- Stationary half of a tiny magnetic hinge; one works a rudder, one an elevator.
- Datum: the hinge line at mid-length; x points away from the flap.
- Glued to wood 0.5 mm thick that starts at x 0.4. On the rudder's side the wood ends at x 4.9.
- Two springy film straps are glued on top, centred 6.5 mm to each side of the datum, up to 2.7 mm wide and reaching x 3.5. Their free length must end exactly at x 0.4, since it sets the centring force.
- Coil: 6.2 mm diameter, axis along x, front face at x 2.0. It sits in a notch in the wood and passes through this part too.
- Torque across the hinge: 0.033 mN·m.
- Indoors, ten pieces a year, as light as possible.

Soft wood would give the straps a vague edge to bend over. A thin, hard plate gives them a crisp one at x 0.4, and the same plate suits both hinges. Phenolic laminate is stiff at 0.15 mm and glues well. A laser cuts it without clamping force.

The plate runs from x 0.4 to 4.9, the full width of the narrower piece of wood. It is 18 mm long: the wider straps reach 7.85 mm from the middle, so 1.15 mm remains beyond them at each end.

A notch 6.25 mm wide, back to x 2.0, clears the coil with 0.05 mm for glue. That leaves a band 2.9 mm deep ahead of the coil. It bridges the wood where the wood is notched as well, which is its weakest place.

CAD program (FreeCAD, mm):

```python
"""Fixed plate."""

import FreeCAD as App
import Part
from FreeCAD import Vector

GLUE = 0.05  # play in a glued round seat
HINGE_GAP = 0.4
PLATE_L = 18
PLATE_T = 0.15
FIXED_W = 4.9
COIL_D = 6.2
COIL_FRONT = 2


def coil_notch():
    width = COIL_D + GLUE
    return Part.makeBox(2 * COIL_FRONT, width, PLATE_T, Vector(-COIL_FRONT, -width / 2, 0))


notch = coil_notch()
plate = Part.makeBox(FIXED_W - HINGE_GAP, PLATE_L, PLATE_T, Vector(HINGE_GAP, -PLATE_L / 2, 0))
plate = plate.cut(notch)

result = plate
Part.show(result)
```
